This part closes the innermost tube of a satellite's telescopic boom, 44.25 mm outside and 43.25 mm inside, and joins it to the tip mass above. Measured up from the tube's end, the tip mass has an end plate 6 mm thick from 5 to 11 mm with an M24 x 1 thread, over a 1 mm shim, and its cap has the same thread starting at 12 mm. An M6 tie rod comes up the middle and pulls down with 1,200 N through disc springs, 12.5 mm across and 9.5 mm high, and a nut 10 mm across flats, which must be reached by a socket from above; from below, a 40.5 mm spring pushes with 94 N. Two are needed each year, to work in vacuum.

Three things meet on one axis here: tube, tie rod and tip mass. I turn them a common seat from 6061-T6 bar.

The lower end is a spigot 43.05 mm across and 8 mm long, bonded into the tube. The spring's 94 N over 1,080 mm² of adhesive is under 0.1 MPa. A flange 4 mm thick and 48.25 mm across sits on the tube's end and carries the shim.

Above it rises an M24 x 1 stud to 21 mm, long enough for end plate and cap in turn. The stud is hollow: a 17 mm well takes the springs, the nut and a socket round it, so the tie rod costs no height. The well ends in a 6 mm floor with a 6.6 mm hole. The thread relief is the thinnest ring, 22.6 mm outside, and there 1,200 N over 174 mm² makes 7 MPa.

The part in FreeCAD (millimetres):

```python
"""Tip plug. Bonded into the innermost tube. The tie rod's disc springs and nut lie in the well of its stud."""

import FreeCAD as App
import Part
from FreeCAD import Vector

CLEAR = {2.5: 2.9, 3: 3.4, 4: 4.5, 5: 5.5, 6: 6.6}
STUD = 24
STUD_L = 9
HAT_T = 6
HAT_GAP = 1
STAGES = 10
TUBE_D = 76
TUBE_STEP = 3.175
TUBE_WALL = 0.5
BOND = 0.2
SHIM_T = 1  # laminated, under the tip mass's end plate; peeled to fit with the tie rod tight
PLUG_L, PLUG_T, WELL_D, WELL_Z = 8, 4, 17, -2
STUD_TOP = PLUG_T + SHIM_T + HAT_T + HAT_GAP + STUD_L
RELIEF_W = 2
TIE_D = 6


def tube_d(stage):
    return TUBE_D - stage * TUBE_STEP


def tube_bore(stage):
    return tube_d(stage) - 2 * TUBE_WALL


def turned(*points, edge=0.0):
    """A half section through (radius, z) for revolving, its outer square corners broken by edge."""
    area = sum(a[0] * b[1] - b[0] * a[1] for a, b in zip(points, points[1:] + points[:1]))
    corners = [Vector(r, 0, z) for r, z in points]
    outline = []
    for before, here, after in zip(corners[-1:] + corners[:-1], corners, corners[1:] + corners[:1]):
        into, away = (here - before).normalize(), (after - here).normalize()
        turn = into.x * away.z - into.z * away.x
        square = edge and here.x > 0 and abs(into.dot(away)) < 1e-6 and turn * area > 0
        outline += [here - into * edge, here + away * edge] if square else [here]
    return Part.Face(Part.makePolygon(outline + outline[:1]))


seat, flange, stud, well, hole = (tube_bore(STAGES) - BOND) / 2, tube_d(STAGES) / 2 + 2, STUD / 2, WELL_D / 2, CLEAR[TIE_D] / 2
section = turned((hole, -PLUG_L), (seat, -PLUG_L), (seat, 0), (flange, 0), (flange, PLUG_T), (stud - 0.7, PLUG_T), (stud - 0.7, PLUG_T + RELIEF_W),
                 (stud, PLUG_T + RELIEF_W), (stud, STUD_TOP), (well, STUD_TOP), (well, WELL_Z), (hole, WELL_Z), edge=0.3)
plug = section.revolve(Vector(0, 0, 0), Vector(0, 0, 1), 360)

result = plug
Part.show(result)
```
